Four steel legs carry a brewery tank, and near the floor something must tie each one to the next so that they can't spread or fold in. The legs are angles, 25 x 25 x 3 mm, with their toes facing each other across a 424 mm gap and their outer faces in line. The tie's lower edge sits 28 mm above the floor, and a pail has to pass over it, so its top must stay below 60 mm. Take the sideways push at a foot as a tenth of a leg's 1,050 N, about 100 N either way. It lives in the wet, and 2,400 are needed a year.

The tie works in plain tension or compression, so a flat bar between the toes is enough. I use 25 x 3 mm mild steel S235 on edge, 424 mm long, sawn square at both ends.

At 3 mm it matches the legs' thickness, so it butts against their toes flush on both faces and welds along its full height. On edge its top is 53 mm above the floor, under the 60 mm limit.

In tension 100 N is only 1.3 MPa. Compression matters more for a thin bar: it buckles at π² × 210,000 × 56 / 424², about 650 N, which leaves a factor of six. There are no holes or bends, and it is powder coated with the finished stand.

The model, in CadQuery:

```python
"""Rail. z = 0 is its lower edge, 28 mm above the floor."""

import cadquery as cq

BAR_W, BAR_T = 25, 3
STAND_W = 474
RAIL_L = STAND_W - 2 * BAR_W

rail = cq.Workplane("XY").box(RAIL_L, BAR_T, BAR_W, centered=(True, True, False))

result = rail
```
